One pivot of a crawler's camera lift is a fixed shaft that also holds the lift's crank still. All distances run outward from the arm's mid-plane. The crank, 6 mm thick and centred there, has a 10 mm hexagon with one flat square to the crank, which points 130.7 degrees forward of upright. An O-ring of 11.8 mm bore seals at 13 mm. The arm turns on a 12 mm bush from 14 to 19 mm. The supporting block has a 12 mm bore from 19.1 to 33.4 mm, crossed by an upright 4 mm hole at 27.7 mm. In a 3 g jolt the links push the crank sideways with 2.2 kN and twist it with 24 N m. The arm slides on over the fixed shaft. Make 300 a year.

The crank hangs on the shaft's free end, so bending decides: 2.2 kN x 19.1 mm on an 11.96 mm shaft gives 250 MPa at the block, before the arm's bush relieves it. I turn the shaft from quenched and tempered 420 and leave it plain, with no seal groove to weaken it.

The hexagon is milled to 9.97 mm, for a sliding fit in the crank. Its corners are turned down to 11.4 mm so that they pass the O-ring without cutting it, and a 2 mm taper on its end finds the crank blind.

In the block the seat is 11.98 mm, which leaves a film for retaining compound. It ends 0.3 mm short of the bore's floor, so the shaft can be shifted and turned until the 4 mm cross holes line up. A pin there sets the hexagon's angle and takes the torque: 24 N m across 12 mm is 2 kN at each end of the pin.

The part in build123d (millimetres):

```python
"""Crank trunnion. It slides into its block with retaining compound, clear of the floor, so that a drift lines up the holes for the coiled pin.
Its tapered hexagon finds the crank and slides in by hand; the crank's set screw then takes up the play.
The origin lies on the shaft's axis in the arm's mid-plane; z runs outward, x up and y to the rear"""

import math
from build123d import *

CUT = Mode.SUBTRACT
LEFT = (1, 0, 0)
UP = (0, 0, 1)
PLAY = 0.04
BOND_GAP = 0.02
ARM_L = 225
LIFT_LOW = 11
LIFT_HIGH = 84
ARM_NARROW = 18
BUSH_FLANGE, SIDE_FLOAT = 1, 0.1  # on each side of the arm
BLOCK_X = ARM_NARROW + BUSH_FLANGE + SIDE_FLOAT
BLOCK_DUCT_X = 27.7
BLOCK_SEAT = 14
DRIVE_Z = -7  # height of the pivot at the arm's other end from this one, square to the arm's body
ARM_SKEW = math.degrees(math.asin(-DRIVE_Z / ARM_L))
CRANK_T = 6
CRANK_HEX = 10
HEX_PLAY = 0.03
HEX_NOSE = 2
HEX_CORNERS, CRANK_TRUNNION_PIN = 11.4, 4  # the corners are turned down to pass the O-ring


def disc(d, u=0, v=0):
    with BuildSketch() as sketch:
        with Locations((u, v)):
            Circle(d / 2)
    return sketch.sketch


def hexagon(across_flats):
    with BuildSketch() as sketch:
        RegularPolygon(across_flats / 2, 6, major_radius=False)
    return sketch.sketch


def along_x(sketch, x0, x1, mode=Mode.ADD):
    """Extrudes a sketch in (y, z)."""
    extrude(Plane.YZ.offset(min(x0, x1)) * sketch, abs(x1 - x0), dir=LEFT, mode=mode)


def along_z(sketch, z0, z1, mode=Mode.ADD):
    """Extrudes a sketch in (x, y)."""
    extrude(Plane.XY.offset(min(z0, z1)) * sketch, abs(z1 - z0), dir=UP, mode=mode)


def turned(*corners, at=(Location(),), mode=Mode.ADD):
    """Revolves corners (diameter, z) about z, at each place; a third number chamfers that corner."""
    spots, points = [Vector(c[0] / 2, 0, c[1]) for c in corners], []
    for k, corner in enumerate(corners):
        beside = (spots[k - 1], spots[(k + 1) % len(spots)])
        points += [spots[k] + (other - spots[k]).normalized() * corner[2] for other in beside] if len(corner) == 3 else [spots[k]]
    solid = Solid.revolve(Face(Wire.make_polygon(points)), 360, Axis.Z)
    add([place * solid for place in at], mode=mode)


CRANK_CLOCK = 180 + (LIFT_LOW + LIFT_HIGH) / 2 + ARM_SKEW  # the crank stands square to the arm at half lift

with BuildPart() as trunnion:
    tip, end, seat = -CRANK_T / 2 - HEX_NOSE, BLOCK_X + BLOCK_SEAT, 12 - BOND_GAP
    turned((0, tip), (HEX_CORNERS, tip, HEX_NOSE), (HEX_CORNERS, CRANK_T / 2), (12 - PLAY, CRANK_T / 2 + 1.5), (12 - PLAY, BLOCK_X), (seat, BLOCK_X + 0.3), (seat, end, 0.5), (0, end))
    along_z(disc(14) - Rot(0, 0, CRANK_CLOCK + 30) * hexagon(CRANK_HEX - HEX_PLAY), tip, CRANK_T / 2, CUT)
    along_x(disc(CRANK_TRUNNION_PIN, 0, BLOCK_DUCT_X), -7, 7, CUT)

result = trunnion.part
```
